- Joins a clutch coil to the car's wiring; 300,000 a year.
- It stands on the back of the coil's steel cup, 36.75 mm from the shaft. The cup has a slot there, 12.4 × 3.2 mm with round ends, through 3.04 mm of steel.
- Two 0.6 mm wire ends come up through the slot, 5.2 mm apart, and are soldered to two brass blades, then covered with resin.
- The blades are 2.3 × 0.61 mm, lie 8.5 mm above the cup and point outward, with their tips 11.5 mm from the slot's middle. Each has a 1 mm hole 2.5 mm from that middle.
- The car's plug has a nose of 10.2 × 6.2 mm with a keyway between the contacts. Its side latch needs a 2.2 mm step, 7.5 mm behind the mouth.
- The pulley turns 0.5 mm below the cup's back face, out to 55 mm radius.
- Splash, salt, 120 °C.

PA6-GF30 is moulded round the two blades, so they need no clips and cannot shift; plastic fills the hole in each.

A foot of 9.2 × 3 mm drops into the straight part of the cup's slot and stops the body from turning. Above it, a block 5.5 mm thick holds the blades. Its back has an open well, 9.6 × 6 mm and 3 mm deep, where the wires can be soldered and then covered with resin. Two grooves lead the wires up to it.

Outward, a shroud of 13 × 9 mm with 1.2 mm walls surrounds the blades and ends 2 mm beyond their tips. Its underside is 4 mm above the cup, clear of the pulley. A rib between the blades keys the plug. The catch on the side has a ramp for the latch and a square back, which a slide in the mould forms. The shroud has 0.6° of draft.

CAD program (CadQuery, mm):

```python
"""Connector."""

import cadquery as cq

CUP_T = 3.04
CUP_SLOT = (12.4, 3.2)
PLUG_W = 13
PLUG_H = 9
PLUG_L = 13.5
PLUG_UP = 8.5
PLUG_WALL = (1.5, 4)
CATCH, CATCH_OUT, CATCH_H = (6, 8, 11.5), 2.2, 4.4  # the plug's latch rides up the ramp and drops behind the catch
BLADE_X, BLADE_W, BLADE_T, BLADE_L = 2.6, 2.3, 0.61, 11.5  # 2.3 x 0.64 automotive blades from the nearest strip
LEAD_D, LEAD_Y, FORK_W, WELL = 0.6, 0.4, 3.2, (9.6, 6)  # each end of the wire is soldered in a blade's fork, in a well that opens at the back
ANCHOR = (0, -2.5, 1)  # a hole in the blade that the plastic fills


def make_terminal():
    slot = LEAD_D / 2 + 0.05
    fork_end = LEAD_Y + 0.7
    blade = (
        cq.Workplane("XY", origin=(0, -BLADE_L, 0))
        .box(BLADE_W, BLADE_L, BLADE_T, centered=(True, False, False))
        .edges("|Z and <Y")
        .fillet(0.5)
    )
    fork = (
        cq.Workplane("XY", origin=(0, -3.5, 0))
        .box(FORK_W, fork_end + 3.5, BLADE_T, centered=(True, False, False))
        .edges("|Z")
        .fillet(0.3)
    )
    lead = (
        cq.Workplane("XY", origin=(0, LEAD_Y - slot, 0))
        .box(2 * slot, fork_end - LEAD_Y + slot, BLADE_T, centered=(True, False, False))
        .edges("|Z and <Y")
        .fillet(0.3)
    )
    return (
        blade.union(fork)
        .cut(lead)
        .faces(">Z")
        .workplane(origin=(0, 0, 0))
        .pushPoints([ANCHOR[:2]])
        .hole(ANCHOR[2])
    )


def connector_body():
    w, h, (back, front), foot = PLUG_W / 2, PLUG_H / 2, PLUG_WALL, (CUP_SLOT[0] - CUP_SLOT[1]) / 2
    body = (
        cq.Workplane("XZ", origin=(0, back, 0))
        .polyline([(-7, 0), (11, 0), (11, 11), (w, 11.5), (w, 13.5), (-7, 13.5)])
        .close()
        .extrude(back + front)
        .edges("|Y")
        .edges(">Z or >>Z[1]")
        .fillet(1.5)
    )
    body = body.union(
        cq.Workplane("XY", origin=(0, 0, -CUP_T)).box(2 * foot, 2 * back, CUP_T, centered=(True, True, False))
    )

    well = (
        cq.Workplane("XY", origin=(0, 0, PLUG_UP))
        .box(WELL[0], 2 * back, WELL[1])
        .edges("|Y")
        .fillet(1)
    )
    # grooves for the wire's ends
    grooves = (
        cq.Workplane("XZ", origin=(0, back, (PLUG_UP - CUP_T) / 2))
        .pushPoints([(-BLADE_X, 0), (BLADE_X, 0)])
        .rect(1.2, PLUG_UP + CUP_T)
        .extrude(back + LEAD_D - LEAD_Y)
    )
    body = body.cut(well).cut(grooves)

    plug = (
        cq.Workplane("XZ", origin=(0, -front, PLUG_UP))
        .placeSketch(cq.Sketch().rect(PLUG_W, PLUG_H).vertices().fillet(3))
        .extrude(PLUG_L - front, taper=0.6)
    )
    heel, crest, toe = CATCH
    catch = (
        cq.Workplane("XY", origin=(0, 0, PLUG_UP - CATCH_H / 2))
        .polyline([(w - 1, -heel), (w - 1, -toe), (w - 0.2, -toe), (w + CATCH_OUT, -crest), (w + CATCH_OUT, -heel)])
        .close()
        .extrude(CATCH_H)
    )
    cavity = (
        cq.Workplane("ZX", origin=(0, -PLUG_L, PLUG_UP))
        .placeSketch(cq.Sketch().rect(PLUG_H - 2.4, PLUG_W - 2.4).vertices().fillet(2))
        .extrude(PLUG_L - front, taper=0.6)
    )
    # key between the blades
    key = (
        cq.Workplane("XZ", origin=(0, -front, PLUG_UP))
        .center(0, (h - 0.6 - 1) / 2)
        .rect(1.2, h - 0.6 + 1)
        .extrude(PLUG_L - 0.5 - front, taper=0.6)
    )
    return body.union(plug).union(catch).cut(cavity).union(key)


result = connector_body()
for x in (-BLADE_X, BLADE_X):
    result = result.cut(make_terminal().translate((x, 0, PLUG_UP - BLADE_T / 2)))
```
